We need 9,000 a year of a part that insulates an M6 clamp bolt in a 575 V motor starter. The bolt is live with the far heat sink; the steel bar under its head and the near sink are live with the other side.

Depths run from the bar's outer face, along the bolt:

- Bar: 0 to 10 mm, hole 10.2 mm.
- Near sink: 17.2 to 30.2 mm, hole 10.2 mm.
- Thyristors: 30.2 to 44.2 mm. Their rims come within 5 mm of the bolt's axis and must not be touched.
- Far sink: from 44.2 mm, hole 9.1 mm.

The bolt's head, 4 mm high, sits on a washer 17 mm across and 3 mm thick. Its pull passes through the part into the bar: up to an estimated 8.7 kN, held for years with the sinks at up to about 70 C. Nothing may stand more than 13.8 mm above the bar.

Keep 9.5 mm through air and 12.7 mm over surfaces between the two sides.

One moulding does two jobs: a cup around the bolt's head and a sleeve down its shank. At 9,000 a year a mould pays.

The floor is squeezed between the washer and the bar, over a ring from 10.2 to 17 mm across: 8,700 / 145 = 60 MPa. Glass-filled PPS creeps little under that when warm, and takes up hardly any moisture.

- **Cup, 12 mm high:** from the bar over the rim to the washer is 12 + 2 + 6 = 20 mm of surface. The 19 mm mouth admits the washer.
- **Sleeve, 48 mm long:** it crosses the 14 mm between the sinks and enters the far one by 3.8 mm. That hole centres the tip, so even with its play the sleeve stays about 0.3 mm clear of the thyristor rims.
- **Draft, 0.6 degrees:** the outside narrows toward the tip and the inside opens toward the mouth, so the part leaves a straight-pull mould. Bore and sleeve lean alike, which keeps the sleeve's wall at 1.2 mm throughout.

The model, in CadQuery:

```python
"""Insulating cup. Shrouds a clamp bolt's head and sleeves its shank past the near sink.

Z = 0 is the bar's outer face; the brief's depths run toward -Z.
"""

from math import radians, tan
import cadquery as cq

DRAFT = 0.6
CUP_D, CUP_H, CUP_WALL, CUP_FLOOR = 23, 12, 2, 3
SLEEVE_D, SLEEVE_L, SLEEVE_BORE = 9.8, 48, 6.4

lean = tan(radians(DRAFT))
rim, mouth, root, bore = CUP_D / 2, CUP_D / 2 - CUP_WALL, SLEEVE_D / 2, SLEEVE_BORE / 2
cup = (
    cq.Workplane("XZ")
    .polyline([
        (bore, -SLEEVE_L),
        (root - SLEEVE_L * lean, -SLEEVE_L),
        (root, 0),
        (rim - CUP_H * lean, 0),
        (rim, CUP_H),
        (mouth, CUP_H),
        (mouth - (CUP_H - CUP_FLOOR) * lean, CUP_FLOOR),
        (bore + (SLEEVE_L + CUP_FLOOR) * lean, CUP_FLOOR),
    ])
    .close()
    .revolve(360, (0, 0, 0), (0, 1, 0))
)

result = cup
```
